A load port's pedestal needs two side walls that join its sole, deck and rear plate. One design should serve left and right: 160 a year.

Measure y forward from the rear plate and z up from the sole's top.

- Rear plate: holes for M5 at z 50 and 485.
- Sole at z 0 and deck at z 535: holes for M5 at y 58 and 328 in both. All these holes lie in one plane, 193.5 mm from the pedestal's middle.
- A sheet cover lies against the outside, its inner face 198.5 mm from the middle. It has holes for M4 at y 183, z 20 and 515. The removable nose has them at y 380, z 260 and 515.
- A moving bundle of leads and hoses must be tied to the inside of one wall at y 188, z 285.

The deck carries the drives and a carrier of up to 9 kg; the docking drive pushes along y with 90 N, and the door's lifting drive along z with up to 600 N. The pedestal stands in a cleanroom.

The screw plane is 5 mm inside the cover, so a 10 mm plate fills the space and has its edge threads in the middle. That also makes it the same from both faces, and one part fits left and right. It is milled from aluminium 6061-T6 plate and anodised.

The plate is 403 × 535 mm. The load is small for such a wall, so two windows with 40 mm corners take out about 59% of it. A border of 45 mm remains all round, which holds the M5 threads in the edges and the M4 threads for cover and nose.

Between the windows stands a rib 20 mm wide, where the bundle is tied. Over 200 mm of its height it is thinned to 6 mm, 2 mm from each face. The strap can then pass behind it without being pinched by the cover.

The part in build123d (millimetres):

```python
"""Cheek.

Here x starts in the middle of the wall's thickness, z at the floor, 125 under the sole's top, and y at the back of the 12 mm rear plate; forward is -y.
So the brief's y is -12 - y, and its z is z - 125.
"""

import math
from collections import namedtuple
from build123d import *

UP = (0, 0, 1)
DOWN = (0, 0, -1)
RIGHT = (1, 0, 0)
FRONT = (0, -1, 0)
BACK = (0, 1, 0)
CUT = Mode.SUBTRACT


def pm(half, middle=0):
    """The two places that lie half to each side of middle."""
    return (middle - half, middle + half)


def grid(*axes):
    """Every point with one of the given values on each axis."""
    xs, ys, zs = (a if isinstance(a, (tuple, list)) else (a,) for a in axes)
    return [(x, y, z) for x in xs for y in ys for z in zs]


def seat(at, up=UP, along=None):
    """The place of a unit: its origin at `at`, its z along `up`, its x along `along`."""
    return Plane(at, x_dir=along or (BACK if abs(up[0]) > 0.9 else RIGHT), z_dir=up).location


def point(place, at):
    return tuple(round(v, 4) for v in (place * Pos(*at)).position)


def heading(place, way):
    return tuple(round(v, 6) for v in (place * Pos(*way)).position - place.position)


class Screws(namedtuple("Screws", "d length grip way heads kind", defaults=["Cap"])):
    """A pattern of like screws: thread, length, what they pass before the thread begins, the way they go in, and where their heads bear."""

    def on(self, *places):
        return self._replace(way=heading(places[0], self.way), heads=[point(p, h) for p in places for h in self.heads])

    @property
    def mouths(self):
        return [tuple(Vector(head) + Vector(self.way) * self.grip) for head in self.heads]


SHEET = 1.5
Thread = namedtuple("Thread", "pitch clear coarse head key")
METRIC = {3: Thread(0.5, 3.4, 3.6, 5.5, 2.5), 4: Thread(0.7, 4.5, 4.8, 7, 3), 5: Thread(0.8, 5.5, 5.8, 8.5, 4), 6: Thread(1, 6.6, 7, 10, 5), 8: Thread(1.25, 9, 10, 13, 6),
          10: Thread(1.5, 11, 12, 16, 8), 12: Thread(1.75, 13.5, 14.5, 18, 10), 16: Thread(2, 17.5, 18.5, 24, 14)}
PORT_T = 12
PEDESTAL_X = 200
CHEEK_T, CHEEK_Y = 10, -415
CHEEK_X = PEDESTAL_X - SHEET - CHEEK_T / 2
SOLE_ZS = (113, 125)
DECK_ZS = (660, 672)
CHEEK_SCREWS = Screws(5, 16, 6, FRONT, grid(pm(CHEEK_X), 6 - PORT_T, (175, 610)))
DECK_SCREWS = Screws(5, 20, 12, DOWN, grid(pm(CHEEK_X), (-340, -70), DECK_ZS[1]))
SOLE_SCREWS = Screws(5, 20, 12, UP, grid(pm(CHEEK_X), (-340, -70), SOLE_ZS[0]))
COVER_SPOTS, NOSE_SPOTS = ((-195, 145), (-195, 640)), ((-392, 385), (-392, 640))
RIB_Y, RIB_W, RIB_T, RIB_TIE_Z = -200, 20, 6, 410
SKETCH_PLANES = {"X": (Plane.YZ, RIGHT), "Y": (Plane.XZ, BACK), "Z": (Plane.XY, UP)}


def outline(corners):
    """A sketch face through corners (u, v) or (u, v, radius); a negative radius is a chamfer."""
    spots, stations = [Vector(*c[:2]) for c in corners], []
    for k, corner in enumerate(corners):
        here = spots[k]
        if len(corner) < 3 or not corner[2]:
            stations.append([here])
            continue
        back, on = (spots[k - 1] - here).normalized(), (spots[(k + 1) % len(spots)] - here).normalized()
        if corner[2] < 0:
            stations.append([here - back * corner[2], here - on * corner[2]])
            continue
        half = math.acos(back.dot(on)) / 2
        leg, rise = corner[2] / math.tan(half), corner[2] / math.sin(half) - corner[2]
        stations.append([here + back * leg, here + (back + on).normalized() * rise, here + on * leg])
    edges = []
    for station, following in zip(stations, stations[1:] + stations[:1]):
        if len(station) > 1:
            edges.append(Edge.make_three_point_arc(*station) if len(station) == 3 else Edge.make_line(*station))
        if (following[0] - station[-1]).length > 1e-6:
            edges.append(Edge.make_line(station[-1], following[0]))
    return Face(Wire(edges))


def rect(us, vs, radius=0):
    return [(us[0], vs[0], radius), (us[1], vs[0], radius), (us[1], vs[1], radius), (us[0], vs[1], radius)]


def pad(axis, sketch, span, mode=Mode.ADD):
    """Extrudes a sketch over span along an axis; its u and v are y, z for X; x, z for Y; x, y for Z."""
    plane, way = SKETCH_PLANES[axis]
    face = sketch if isinstance(sketch, Face) else outline(sketch)
    extrude(face.moved(Pos(Vector(way) * min(span)) * plane.location), abs(span[1] - span[0]), dir=way, mode=mode)


def block(xs, ys, zs, mode=Mode.ADD):
    pad("Z", rect(xs, ys), zs, mode)


def boss(d, length, places, way=UP, mode=Mode.ADD):
    with Locations(*[seat(at, way) for at in places]):
        Cylinder(d / 2, length, align=(Align.CENTER, Align.CENTER, Align.MIN), mode=mode)


def bore(d, length, places, way=UP):
    boss(d, length, places, way, CUT)


def tapped_holes(screws, through=0):
    """Blind holes are tapped 1.5 pitches past the tip and drilled 2 further."""
    pitch = METRIC[screws.d].pitch
    depth = through or screws.length - screws.grip + 1.5 * pitch
    bore(screws.d, depth, screws.mouths, screws.way)
    if not through:
        bore(screws.d - pitch, depth + 2 * pitch, screws.mouths, screws.way)


with BuildPart() as cheek:
    block(pm(CHEEK_T / 2), (CHEEK_Y, -PORT_T), (SOLE_ZS[1], DECK_ZS[0]))
    for ys in ((CHEEK_Y + 45, RIB_Y - RIB_W / 2), (RIB_Y + RIB_W / 2, -PORT_T - 45)):
        pad("X", rect(ys, (SOLE_ZS[1] + 45, DECK_ZS[0] - 45), 40), pm(CHEEK_T / 2), CUT)
    for side in (-1, 1):  # a tie passes behind the rib
        block((side * RIB_T / 2, side * CHEEK_T), pm(RIB_W, RIB_Y), pm(100, RIB_TIE_Z), CUT)
    for screws in (CHEEK_SCREWS, DECK_SCREWS, SOLE_SCREWS):
        tapped_holes(screws.on(Pos(CHEEK_X, 0, 0)))
    bore(4, CHEEK_T, [(-CHEEK_T / 2, y, z) for y, z in COVER_SPOTS + NOSE_SPOTS], RIGHT)

result = cheek.part
```
